The fixed half of a drone's outrunner motor, 40,000 a year, stands on a plate with four M3 screws in pairs 19 and 25 mm apart, which reach 4 mm into it; the plate also has four 7 mm air holes on a 15 mm radius at 45° and a 10 x 4.4 mm wire slot 16.5 mm from the axis, in line with the 19 mm pair and with its length square to that line. Heights from the plate: two bearings 9 mm outside, 4 mm bore and 4 mm wide lie at 0 and 19 mm, the lower one taking 25 N of upward thrust and the upper one floating on a 0.7 mm spring washer; the stator, bore 13 mm, sits from 8 to 22 mm with windings 2 mm beyond, and carries 0.7 N m. A spinning ring of 46 mm begins at 7 mm, and rubber mounts leave a radius of 23 mm free.

Thrust, heat and a small air gap call for one stiff metal piece with accurate seats. A380 is die-cast to shape with at least 2° of draft; the stator and bearing seats, and the bore between the bearings, are then turned, since a casting alone cannot hold them true.

The lower bearing is pressed in from below, so upward thrust drives it against the shoulder left by the 7.5 mm bore. The upper seat is 9.00 mm for a sliding fit, and 4.7 mm deep to take bearing and spring washer. The central tube is 12.96 mm outside for bonding the stator, which leaves 2 mm of wall round the upper bearing. A 15 mm shoulder sets the stator's height.

The foot is a dish of 43.5 mm. Its 4 mm floor gives the M3 screws their thread and clears the windings by 2 mm; its rim ends 1 mm below the spinning ring. Air holes and wire slot repeat those of the plate.

The model, in CadQuery:

```python
"""Motor base. z runs up the motor's axis; the plate's upper face, on which the base stands, is at z = 5."""

import math
import cadquery as cq

CAST_DRAFT = 2
LEAD_IN = 0.3
PLATE_Z = 3
PLATE_T = 2
MOTOR_HOLES = [(-9.5, 0), (9.5, 0), (0, -12.5), (0, 12.5)]  # motor foot 19 x 25, M3
PHASE_SLOT_X = -16.5
PHASE_SLOT = (10, 4.4)
BASE_Z = PLATE_Z + PLATE_T
BASE_D, BASE_T, BASE_RIM, BASE_WALL, BASE_SHOULDER, BASE_VENT = 43.5, 4, 6, 1.5, 15, (15, 7)
STATOR_Z = 13
STATOR_BORE = 13
BEARING_D = 9
BEARING_W = 4
BEARING_Z = (5, 24)
BASE_BORE = 7.5
BEARING_PRESS = 0.005
PRELOAD = (7, 8.9, 0.7)  # the wave washer under the upper bearing's outer ring, as fitted


def lean(height, angle):
    return abs(height) * math.tan(math.radians(angle))


BASE_TOP = BEARING_Z[1] + BEARING_W
BEARING_SEAT = BEARING_D - BEARING_PRESS
STATOR_SEAT = STATOR_BORE - 0.04
PRELOAD_Z = BEARING_Z[1] - PRELOAD[2]


def base_dish():
    """The foot of the motor base, as it stays cast: a dish with cooling holes and a slot for the phase wires."""
    floor_z = BASE_Z + BASE_T
    rim_z = BASE_Z + BASE_RIM
    dish = (
        cq.Workplane("XZ")
        .polyline([
            (0, BASE_Z),
            (BASE_D / 2, BASE_Z),
            (BASE_D / 2 - lean(BASE_RIM, CAST_DRAFT), rim_z),
            (BASE_D / 2 - BASE_WALL - 0.3, rim_z),
            (BASE_D / 2 - BASE_WALL - 0.6, floor_z),
            (BASE_SHOULDER / 2, floor_z),
            (BASE_SHOULDER / 2 - 0.15, STATOR_Z),
            (0, STATOR_Z),
        ])
        .close()
        .revolve(360, (0, 0), (0, 1))
    )
    # Cooling air is drawn up through the plate and the base.
    openings = (
        cq.Workplane("XY", origin=(0, 0, BASE_Z))
        .polarArray(BASE_VENT[0], 45, 360, 4)
        .circle(BASE_VENT[1] / 2)
        .extrude(BASE_T, taper=-2 * CAST_DRAFT)
    )
    phase_slot = (
        cq.Workplane("XY", origin=(PHASE_SLOT_X, 0, BASE_Z))
        .slot2D(*PHASE_SLOT, angle=90)
        .extrude(BASE_T, taper=-2 * CAST_DRAFT)
    )
    return dish.cut(openings).cut(phase_slot)


stator_seat = (
    cq.Workplane("XY", origin=(0, 0, STATOR_Z))
    .circle(STATOR_SEAT / 2)
    .extrude(BASE_TOP - STATOR_Z)
    .faces(">Z")
    .edges()
    .chamfer(LEAD_IN)
)

# the bore, with a bearing seat and its lead-in at either end
bore = (
    cq.Workplane("XZ")
    .polyline([
        (0, BASE_Z),
        (BEARING_SEAT / 2 + LEAD_IN, BASE_Z),
        (BEARING_SEAT / 2, BASE_Z + LEAD_IN),
        (BEARING_SEAT / 2, BEARING_Z[0] + BEARING_W),
        (BASE_BORE / 2, BEARING_Z[0] + BEARING_W),
        (BASE_BORE / 2, PRELOAD_Z),
        (BEARING_D / 2, PRELOAD_Z),
        (BEARING_D / 2, BASE_TOP - LEAD_IN),
        (BEARING_D / 2 + LEAD_IN, BASE_TOP),
        (0, BASE_TOP),
    ])
    .close()
    .revolve(360, (0, 0), (0, 1))
)

motor_holes = (
    cq.Workplane("XY", origin=(0, 0, BASE_Z))
    .pushPoints(MOTOR_HOLES)
    .circle(1.5)
    .extrude(BASE_T)
)

result = base_dish().union(stator_seat).cut(bore).cut(motor_holes)
```
